Two conduits rise through a slot in the round base plate of a robot's column, and the slot runs out through the plate's rim. This part closes that gap in the rim. The plate has a radius of 355 mm and is 20 mm thick; the gap is 280 mm wide, and the nearer conduit stays 19 mm inside the rim. Two radial M6 threads wait in the rim, 30° to either side of the gap's middle and 9 mm above the plate's underside. On one side a cast wall flares out from the rim, from 33° off the gap's middle onward and from 11 mm above the underside upward; on the other a bracket lies on the plate and juts out over the rim from 33.7° onward. The part turns with the column in a welding shop and carries nothing but itself. We need 1,000 a year.

A strip that follows the rim does this with one bend radius and no tooling of its own. It is laser cut from 3 mm DC01 sheet, rolled to an inside radius of 355 mm so that it lies on the rim, and powder coated.

The gap takes up 46° of the rim. The strip spans 64°, which makes it about 398 mm long and leaves 54 mm of overlap at each end, enough for the screws at ±30° and 12 mm from each screw's middle to the strip's end. A span of 66° would butt against the cast wall at 33° with no gap, and the screws have only 0.3 mm of play to either side, so a wall that is cast a little full would keep the strip off its threads. At 64° the strip clears the wall by 6 mm. It is 24 mm high: it starts flush with the plate's underside and stands 4 mm above its top, so the rim's rounded upper edge is hidden too.

Two 6.6 mm holes take the M6 screws. At 398 mm the strip is too long for tumbling, so its open edges are brushed to 0.3 mm; fitters reach past them to the conduits.

CAD program (CadQuery, mm):

```python
"""Slot cover."""

from math import cos, radians, sin
import cadquery as cq


def polar(r, angle):
    return r * cos(radians(angle)), r * sin(radians(angle))


CLEARANCE = {6: 6.6}
SHEET_EDGE = 0.3  # the open edges of sheet that is too long to tumble are brushed to this
PLATE_R = 355
SLOT_COVER_SPAN, SLOT_COVER_T, SLOT_COVER_HEIGHT = 64, 3, 24  # it ends 1 degree, or 6, short of the cast wall
SLOT_SCREW_ANGLES, SLOT_SCREW_Z = (-30, 30), 9

outer_r = PLATE_R + SLOT_COVER_T
half_span = SLOT_COVER_SPAN / 2

cover = (
    cq.Workplane("XY")
    .moveTo(*polar(PLATE_R, -half_span))
    .threePointArc((PLATE_R, 0), polar(PLATE_R, half_span))
    .lineTo(*polar(outer_r, half_span))
    .threePointArc((outer_r, 0), polar(outer_r, -half_span))
    .close()
    .extrude(SLOT_COVER_HEIGHT)
    .edges("|Z or %CIRCLE")
    .chamfer(SHEET_EDGE)
)

screw_hole = (
    cq.Workplane("YZ", origin=(0, 0, SLOT_SCREW_Z))
    .circle(CLEARANCE[6] / 2)
    .extrude(outer_r + 1)
)
for angle in SLOT_SCREW_ANGLES:
    cover = cover.cut(screw_hole.rotate((0, 0, 0), (0, 0, 1), angle))

# the middle of its hollow side is on the origin
result = cover.translate((-PLATE_R, 0, 0))
```
